About 3,000 turns a minute makes this the fastest compound gear in a small servo. A brass motor pinion drives it 5.1:1 at 9.15 mm centres: 10 teeth, module 0.3, 20 degrees, shift +0.35, reaching from −0.4 to 1.6 above the gear's lower face. The gear in turn drives a 44-tooth wheel of module 0.35, 25 degrees, shift −0.56, which lies at 9.45 mm centres from 1.5 to 3.0 and must turn 4.4 times slower. It spins on a fixed 1.5 mm steel pin, on a boss 3.4 mm across whose top is at 0.25, over a fixed deck at −0.6; another gear on the same pin starts at 3.4. Fixed walls stand 8 mm from the axis. Stall torque is 25 mN m. The gears are greased, and 100,000 are needed yearly.

Speed matters more than load here, so the gear must run true. Acetal is moulded with both sets of teeth and the bore pin in the same mould half, so a mismatch between the halves cannot put them out of line.

The wheel has 51 teeth, 15.65 mm over the tips, which leaves 0.18 mm to the fixed walls. A 1.1 mm face is enough at 25 mN m and keeps the wheel 0.4 mm under the one above it.

The pinion has 10 teeth of module 0.35. It ends at 3.35 mm, 0.05 mm under the next gear, and its tips are chamfered to slide into mesh.

A recess 0.3 mm deep under the wheel lets the boss in. The gear then rides on the boss close to the pin, where rubbing costs least torque, and its rim stays clear of the deck. The bore is 1.56 mm, with a lead-in at both ends.

The part in build123d (millimetres):

```python
"""First gear."""

import math
from collections import namedtuple
from build123d import *

LEAD_IN = 0.3
Gear = namedtuple("Gear", "module teeth pressure_angle shift tip_d root_d")
WHEEL_1 = Gear(0.3, 51, 20, -0.69, 15.65, 14.2)
PINION_1 = Gear(0.35, 10, 25, 0.3, 4.4, 2.75)
ROOT_BLEND = 0.3  # height of the blend at a tooth's root, in modules
FACE_1 = 1.1
FACE_2 = 1.5
WHEEL_GAP = 0.4
GEAR_1_Z = 22.5
GEAR_2_Z = GEAR_1_Z + FACE_1 + WHEEL_GAP
GEAR_3_Z = GEAR_4_Z = GEAR_2_Z + FACE_2 + WHEEL_GAP
THRUST_GAP = 0.05
WEB_R = 5.2
RELIEF_1 = 0.3
GEAR_BORE = 1.56


def spun(x, base, outline):
    """A solid of revolution about the upright axis at x, from corners (radius, height) or (radius, height, blend); base is the piece's own zero."""
    with BuildPart(mode=Mode.PRIVATE) as solid:
        with BuildSketch(Plane.XZ) as section:
            Polygon(*[(r, z - base) for r, z, *_ in outline], align=None)
            for r, z, *blend in outline:
                if blend:
                    fillet(section.vertices().sort_by_distance((r, z - base, 0))[0], *blend)
        revolve(axis=Axis.Z)
    return Pos(x, 0, 0) * solid.part


def teeth_outline(gear, turn=0.0):
    """An involute spur gear with rounded roots; a tooth lies on +x, turned by so many pitches."""
    angle = math.radians(gear.pressure_angle)
    base, tip, root = gear.module * gear.teeth / 2 * math.cos(angle), gear.tip_d / 2, gear.root_d / 2
    foot = root + ROOT_BLEND * gear.module
    start = max(foot, base)
    radii = [start + (tip - start) * (k / 4) ** 1.5 for k in range(5)]
    pitch, edges = 2 * math.pi / gear.teeth, []

    def point(r, middle, side):
        roll = math.acos(min(base / r, 1))
        half = (math.pi / 2 + 2 * gear.shift * math.tan(angle)) / gear.teeth + math.tan(angle) - angle - math.tan(roll) + roll
        return Vector(r * math.cos(middle + side * half), r * math.sin(middle + side * half))

    for k in range(gear.teeth):
        middle = (k + turn) * pitch
        for side in (-1, 1):
            edges.append(Edge.make_spline([point(r, middle, side) for r in radii]))
            if foot < base:
                edges.append(Edge.make_line(point(foot, middle, side), point(base, middle, side)))
        edges.append(Edge.make_three_point_arc(*(point(tip, middle, side) for side in (-1, 0, 1))))
        blend_ends = []
        for tooth, side in ((middle, 1), (middle + pitch, -1)):  # a blend from each flank down to the root circle
            flank_end = point(foot, tooth, side)
            heading = (flank_end - point(foot + 0.001, tooth, side)).normalized()
            across = heading.rotate(Axis.Z, -90 * side)
            blend = (foot**2 - root**2) / (2 * (root - flank_end.dot(across)))
            blend_ends.append((flank_end + across * blend).normalized() * root)
            edges.append(Edge.make_tangent_arc(flank_end, heading, blend_ends[-1]))
        edges.append(Edge.make_three_point_arc(blend_ends[0], (blend_ends[0] + blend_ends[1]).normalized() * root, blend_ends[1]))
    face = Face(Wire.combine(edges)[0])
    return face if face.normal_at().Z > 0 else -face


def tip_chamfer(pinion, z, way):
    """What comes off a pinion's tips at its free end z, so that they slide into mesh; the teeth run from there along way."""
    r = pinion.tip_d / 2
    return spun(0, 0, [(r - LEAD_IN, z), (r + LEAD_IN, z), (r + LEAD_IN, z + 2 * way * LEAD_IN)])


def gear_bore(z0, z1):
    """The running bore of a compound gear, with a lead-in at both ends."""
    r, c = GEAR_BORE / 2, LEAD_IN / 2
    return spun(0, 0, [(0, z0), (r + c, z0), (r, z0 + LEAD_IN), (r, z1 - LEAD_IN), (r + c, z1), (0, z1)])


height, relief = GEAR_3_Z - THRUST_GAP - GEAR_1_Z, RELIEF_1
with BuildPart() as gear:
    extrude(teeth_outline(WHEEL_1), FACE_1)
    extrude(teeth_outline(PINION_1, 0.5), height)
    add(tip_chamfer(PINION_1, height, -1), mode=Mode.SUBTRACT)
    add(spun(0, 0, [(0, 0), (WEB_R, 0), (WEB_R - relief, relief), (0, relief)]), mode=Mode.SUBTRACT)
    add(gear_bore(relief, height), mode=Mode.SUBTRACT)

result = gear.part
```
